This hub carries the soft tyre, 86.5 mm in diameter and 23 mm wide, of a braked caster on a hand cart. From the wheel's middle plane, two 608 bearings (22 mm outside, outer rings 7 mm wide, inner rings 9 mm) end at 17 mm on each side, with an 11 mm spacer tube between them, and the fork's legs stand at 17.1 mm. A brake pawl 5.2 mm wide drops toward the axle on each side, 12 to 16.8 mm from the middle plane, with its point at 14.6 mm radius and its full width from 16.6 mm; it must hold 1.4 N m on a ramp without being pushed out. The wheel carries 315 N over 10 mm sills, and 40,000 are made a year.

The pawls need hard teeth in the hub itself, so I mould it in glass-filled nylon. Eight pointed dogs on each face lock the wheel within an eighth of a turn. Their flanks widen outward to lie flat on the pawl, so load doesn't drive it out. At about 17 mm radius, 1.4 N m is some 80 N, shared by two pawls.

This nylon doesn't crush like a softer plastic. The bearing seats are therefore round, without draft and only 0.12 mm under the bearing, at 21.88 mm. A thin web between them centres the spacer with 0.3 mm of room all round.

The boss is 32 mm long and stays 1 mm inside the inner rings at each end, clear of the fork. Eight ribs join it to the rim, where a T-shaped ring keys the tyre moulded over it.

The model, in build123d:

```python
"""Caster hub."""

import math
from build123d import *

SIDES = (1, -1)  # the hub's ends, toward +z and -z; its axis is z
DRAFT = 1.0  # moulded walls, degrees
CORE_DRAFT = 0.6  # ribs, bores and deep cores
LEAD_IN = 0.5  # at the mouths of seats and sockets
BEARING_D = 22
BEARING_W = 7
RING_PROUD = 1
NYLON_PRESS = 0.12  # glass-filled nylon doesn't crush: its seats are round, and this much under their bearings
BEARING_SHOULDER, BEARING_BOSS = 19.5, 28
SPACER_D = 11
WEB_T, WEB_PLAY = 2.4, 0.3  # a web between two bearings centres their spacer
CASTER_W = 23
CASTER_RIM_R = 31
CASTER_WINDOW = (18, 27, -3, 3, 2.8)  # a window in the web: from and to along the radius, from and to across it, corner radius
CASTER_STACK = 34  # over both inner rings
DOGS, DOG_T, DOG_FLANK_R, DOG_TIP_R = 8, 4, 18.3, 19.6
PAWL_FLANK_R = 16.6
PAWL_T = 5.2


def tan(degrees):
    return math.tan(math.radians(degrees))


def outline(corners, inset=0.0):
    """A sketch through corners (u, v) or (u, v, radius), drawn in by inset all round."""
    points = [Vector(c[0], c[1]) for c in corners]
    hand = math.copysign(1, sum(a.cross(b).Z for a, b in zip(points, points[1:] + points[:1])))
    ends, arcs = [], []
    for k, corner in enumerate(corners):
        before = (points[k] - points[k - 1]).normalized()
        after = (points[(k + 1) % len(points)] - points[k]).normalized()
        turn = math.atan2(before.cross(after).Z, before.dot(after))
        left = Vector(0, 0, 1).cross(before + after).normalized()
        tip = points[k] + left * (hand * inset / math.cos(turn / 2))
        radius = corner[2] - inset * hand * math.copysign(1, turn) if len(corner) > 2 else 0
        if radius < 0.3:
            ends.append((tip, tip))
            continue
        reach = radius * math.tan(abs(turn) / 2)
        middle = tip + left * math.copysign(radius / math.cos(turn / 2) - radius, turn)
        ends.append((tip - before * reach, tip + after * reach))
        arcs.append(Edge.make_three_point_arc(ends[-1][0], middle, ends[-1][1]))
    lines = [Edge.make_line(a[1], b[0]) for a, b in zip(ends, ends[1:] + ends[:1]) if (a[1] - b[0]).length > 1e-6]
    return Face(Wire(lines + arcs))


def rect(u0, u1, v0, v1, radius=0):
    return [(u0, v0, radius), (u1, v0, radius), (u1, v1, radius), (u0, v1, radius)]


def disc(u, v, radius):
    return Face(Wire.make_circle(radius, Plane((u, v, 0))))


def level(z):
    """Sketch plane (x, y) at a height."""
    return Plane.XY.offset(z)


def prism(plane, profile, *heights, draft=DRAFT):
    """A profile extruded from the plane by one height, or by one to each side; the walls lean in by the draft."""
    face = plane * (profile if isinstance(profile, Face) else outline(profile))
    solids = []
    for height in heights:
        way = plane.z_dir * math.copysign(1, height)
        solid = Solid.extrude(face, way * abs(height))
        walls = [f for f in solid.faces() if abs(f.normal_at().dot(way)) < 0.5]
        solids.append(solid.draft(walls, Plane(plane.origin, z_dir=way), draft) if draft else solid)
    return solids[0].fuse(*solids[1:]) if solids[1:] else solids[0]


def pad(plane, profile, *heights, draft=DRAFT):
    add(prism(plane, profile, *heights, draft=draft))


def pocket(plane, profile, *heights, draft=DRAFT):
    add(prism(plane, profile, *heights, draft=draft), mode=Mode.SUBTRACT)


def turned(profile, plane=Plane.XY):
    """A profile (radius, height) revolved about the plane's normal."""
    return plane * Solid.revolve(Plane.XZ * outline(profile), 360, Axis.Z)


def nylon_seat(mouth, outward, diameter, depth):
    """The room of a bearing's seat in glass-filled nylon, with a lead-in; it has no draft, so that it grips evenly."""
    r = (diameter - NYLON_PRESS) / 2
    return turned([(0, -depth), (r, -depth), (r, -LEAD_IN), (r + 2 * LEAD_IN, LEAD_IN), (0, LEAD_IN)], Plane(mouth, z_dir=outward))


def bearing_bore(middle, length, diameter, width, shoulder, spacer, press_seat, upper_float=0):
    """The room for two bearings, one at each end, and for their spacer, which a web with lead-ins centres."""
    r, web, seat = spacer / 2 + WEB_PLAY, WEB_T / 2, length / 2 - width
    half = [(r, web - 2 * LEAD_IN), (r + 2 * LEAD_IN, web), (shoulder / 2 - (seat - web) * tan(DRAFT), web), (shoulder / 2, seat), (0, seat)]
    centre = Vector(middle)
    seats = [press_seat(centre + (0, 0, s * length / 2), (0, 0, s), diameter, depth) for s, depth in zip(SIDES, (width + upper_float, width))]
    return [turned(half + [(x, -z) for x, z in reversed(half)], Plane(centre)), *seats]


def hub_rim(rim_r, width):
    """Section of a hub's rim: a flange that shows, and a ring inside the tyre that keys it."""
    flange, key = width / 2 - 1.5, width / 2 - 7
    half = [(rim_r - 3.4, 0), (rim_r - 3.1, flange), (rim_r - 0.2, flange), (rim_r, 1.6), (rim_r + 3.5, 1.6), (rim_r + 3.7, key),
            (rim_r + 6.6, key), (rim_r + 6.8, 0)]
    return half + [(r, -z) for r, z in reversed(half) if z]


def hub_body(rim_r, width, stack, ribs):
    """Rim, web, boss and ribs of a wheel's hub."""
    end, rib_h, inner, outer = stack / 2 - RING_PROUD, width / 2 - 4, BEARING_BOSS / 2, rim_r - 3
    with BuildPart() as hub:
        add(turned(hub_rim(rim_r, width)))
        pad(level(0), disc(0, 0, outer), 1.6, -1.6, draft=0)
        pad(level(0), disc(0, 0, inner), end, -end, draft=CORE_DRAFT)
        with PolarLocations(0, ribs, start_angle=180 / ribs):
            pad(level(0), rect(inner - 1, outer + 1, -1.3, 1.3), rib_h, -rib_h, draft=CORE_DRAFT)
    return hub.part


def hub_bore(stack, press_seat):
    """Seats for a 608 bearing in each end."""
    return bearing_bore((0, 0, 0), stack - 2 * RING_PROUD, BEARING_D, BEARING_W, BEARING_SHOULDER, SPACER_D, press_seat)


def dog():
    """A pointed tooth along +x whose flanks lie flat against the pawl, so that load doesn't push the pawl out."""
    root, neck = BEARING_BOSS / 2 - 1, PAWL_FLANK_R - 0.3
    flank = (DOG_T + PAWL_T) / 2 * DOG_FLANK_R / neck - PAWL_T / 2
    half = [(root, DOG_T / 2), (neck, DOG_T / 2), (DOG_FLANK_R, flank)]
    return [*half, (DOG_TIP_R, 0, 0.5), *((r, -t) for r, t in reversed(half))]


end = CASTER_STACK / 2 - RING_PROUD
with BuildPart() as hub:
    add(hub_body(CASTER_RIM_R, CASTER_W, CASTER_STACK, DOGS))
    with PolarLocations(0, DOGS, start_angle=180 / DOGS):
        pad(level(0), dog(), end, -end, draft=CORE_DRAFT)
    with PolarLocations(0, DOGS // 2):
        pocket(level(0), rect(*CASTER_WINDOW), 2, -2, draft=-CORE_DRAFT)
    add(hub_bore(CASTER_STACK, nylon_seat), mode=Mode.SUBTRACT)

result = hub.part
```
